Two stacked battery packs, 4.72 kg together and 90 wide by 200 long, need a floor in a drone's hull. It lies at z 140 between bulkheads whose facing sides are at y 260 and 464, each 2 thick with slots for tabs 12 wide at x ±25. The hull leaves a width of about 110 to 120 there. Two floor formers, 5 thick, cross below at y 283 and 389 and send up tabs 12 wide at x ±25; the rear one also has arms that rise outside x ±47. Straps 20 × 1.5 go round packs and floor at y 305 and 425. Four M4 leg screws with 7.6 heads lie just below, at x ±11, y 361 and x ±25, y 375, and must come out from above. Gusts reach 3 g. We build 150 a year.

At 3 g the packs press with 139 N over 200 mm, or 0.7 N/mm. Between the formers, 106 mm apart, that bends the floor by 0.7 × 106² / 8 = 980 N mm. Phenolic laminate 2 mm thick sees some 19 MPa where the cut-outs leave about 77 mm of width, which is low for this material. It is flat, so it is cut on the laser without tooling.

The outline follows the hull, so both side edges can be bonded to it. Tabs enter both bulkheads, and the formers' tabs enter slots with 0.2 mm of play, so the frame sets its own position. Notches in the side edges let the rear former's arms through.

Strap slots of 24 × 3 mm start 1 mm inside the packs' flanks, so the straps pull straight down. Six slots of 40 × 14 mm save mass. Four 9 mm holes let the leg screws and their heads pass, so a leg can be changed with the tray in place.

The part in CadQuery (millimetres):

```python
"""Battery tray. Slotted for the straps, with holes over the leg screws.

x and y are the hull's; z = 0 is the middle of the tray's thickness, which lies at z 140 in the hull.
"""

import math
import cadquery as cq

HULL_WALL = 1.2
SEAM = 0.1  # half the bond line between two half shells
BOND = 0.12  # bond line between a frame and its skin
LEAN = 0.05  # draft at the rim of a half shell, as a slope
HULL = [(-3, 2, 200, 196, 2), (0, 6, 204, 192, 2), (4, 12, 210, 188.5, 2), (10, 19, 216, 185, 2.1), (20, 28, 225, 180, 2.2),
        (40, 42, 240, 173, 2.3), (70, 56, 256, 162, 2.3), (100, 67, 268, 154, 2.3), (150, 80, 285, 141, 2.3), (200, 89, 297, 131, 2.3),
        (300, 97, 311, 120, 2.3), (420, 96, 317, 120, 2.3), (540, 88, 308, 128, 2.3), (660, 75, 290, 143, 2.3), (800, 57, 272, 161, 2.3),
        (950, 42, 257, 174, 2.3), (1150, 32, 243, 181, 2.2), (1400, 28, 238, 182, 2)]
HULL_STATIONS = (-3, 0, 4, 10, 20, 35, 55, 80, 110, 150, 200, 260, 330, 400, 470, 540, 620, 700, 790, 880, 980, 1080, 1180, 1290, 1400)
PLATE = 2
TAB = 12
PLAY = 0.2
FRONT_Y = 259
MAIN_Y = 465
FLOOR_YS = (283, 389)
TRAY_Z = 140
TRAY_TAB_X = 25
PACK = (90, 200, 65)
STRAP = (20, 1.5)
STRAP_YS = (305, 425)
LEG_Y = 368
LEG_SCREWS = ((11, -7), (25, 7))
FORMER = 5


def blend(rows, at):
    """The row at that place, on smooth curves that never overshoot the given rows."""
    steps = [b[0] - a[0] for a, b in zip(rows, rows[1:])]
    k = min(max(sum(row[0] <= at for row in rows) - 1, 0), len(steps) - 1)
    t, h, row = (at - rows[k][0]) / steps[k], steps[k], []
    for column in list(zip(*rows))[1:]:
        rates = [(b - a) / step for a, b, step in zip(column, column[1:], steps)]
        slopes = [rates[0], *(2 * p * q / (p + q) if p * q > 0 else 0 for p, q in zip(rates, rates[1:])), rates[-1]]
        row.append((1 + 2 * t) * (1 - t) ** 2 * column[k] + t * (1 - t) ** 2 * h * slopes[k] + t * t * (3 - 2 * t) * column[k + 1] + t * t * (t - 1) * h * slopes[k + 1])
    return row


def arch(middle, half, high, fullness):
    """Points and outward normals at even steps over half a full oval, as (across, up)."""
    fine = []
    for k in range(241):
        turn = k * math.pi / 240
        rise = math.sin(turn) ** (2 / fullness) if 0 < k < 240 else 0
        fine.append(complex(middle + (half - LEAN * high * rise) * math.copysign(abs(math.cos(turn)) ** (2 / fullness), math.cos(turn)), high * rise))
    run = [0]
    for a, b in zip(fine, fine[1:]):
        run.append(run[-1] + abs(b - a))
    spots = [(fine[0], complex(1, LEAN))]
    for k in range(1, 12):
        far = run[-1] * k / 12
        i = sum(length <= far for length in run) - 1
        spots.append((fine[i] + (fine[i + 1] - fine[i]) * (far - run[i]) / (run[i + 1] - run[i]), (fine[i + 2] - fine[i - 1]) * -1j))
    spots.append((fine[-1], complex(-1, LEAN)))
    return [(cq.Vector(spot.real, spot.imag), cq.Vector(out.real, out.imag).normalized()) for spot, out in spots]


def hull_arch(y):
    half_width, top, bottom, fullness = blend(HULL, y)
    return arch((top + bottom) / 2, (top - bottom) / 2, half_width, fullness)


def hull_edge(y, inset, side):
    """The arch of the hull at y, inset square to the skin, with its ends on the rim."""
    points = []
    for (spot, out), (before, _), (after, _) in zip(hull_arch(y), hull_arch(y - 0.5), hull_arch(y + 0.5)):
        points.append(spot - out * (inset * math.hypot(1, (after - before).dot(out))))
    points[0], points[-1] = (cq.Vector(p.x + way * LEAN * p.y, 0) for p, way in ((points[0], 1), (points[-1], -1)))
    step = (points[1] - points[0]).Length
    ways = [cq.Vector(side * way * step, 0, -LEAN * step) for way in (1, -1)]
    return cq.Edge.makeSpline([cq.Vector(side * p.y, y, p.x) for p in points], tangents=ways, parameters=list(range(13)), scale=False)


def hull_whole(inset):
    return cq.Solid.makeLoft([cq.Wire.assembleEdges([hull_edge(y, inset, side) for side in (1, -1)]) for y in HULL_STATIONS if y > 3 * inset - 4])


def hull_room(z, rim=0):
    """The outline of a frame that is bonded into the hull at that height, or of its window inside that rim."""
    level = cq.Face.makePlane(4000, 4000, (0, 0, z), (0, 0, 1))
    section = hull_whole(HULL_WALL + BOND + rim).intersect(level)
    return max(section.Faces(), key=lambda f: f.Area()).moved(cq.Location((0, 0, -z)))


def either_side(x, y):
    return [(x, y), (-x, y)]


LEG_SPOTS = [(side * x, LEG_Y + y) for side in (1, -1) for x, y in LEG_SCREWS]

outline = (
    cq.Sketch()
    .face(hull_room(TRAY_Z - PLATE / 2, -SEAM))
    .push([(0, (FRONT_Y + MAIN_Y) / 2)])
    .rect(200, MAIN_Y - FRONT_Y - PLATE, mode="i")
    .push(either_side(TRAY_TAB_X, FRONT_Y) + either_side(TRAY_TAB_X, MAIN_Y))
    .rect(TAB, PLATE)
    .push([spot for y in FLOOR_YS for spot in either_side(TRAY_TAB_X, y)])
    .rect(TAB + PLAY, FORMER + PLAY, mode="s")
    .push(either_side(PACK[0] / 2 + 15, FLOOR_YS[1]))
    .rect(30, FORMER + PLAY, mode="s")
    .push([spot for y in STRAP_YS for spot in either_side(PACK[0] / 2 + 0.5, y)])
    .slot(STRAP[0] + 4 - 3, 3, angle=90, mode="s")
    .push([(x, y) for x in (-26, 0, 26) for y in (315, 425)])
    .slot(40 - 14, 14, angle=90, mode="s")
    .push(LEG_SPOTS)
    .circle(4.5, mode="s")
    .reset()
    .clean()
)

result = cq.Workplane("XY").placeSketch(outline).extrude(PLATE / 2, both=True)
```
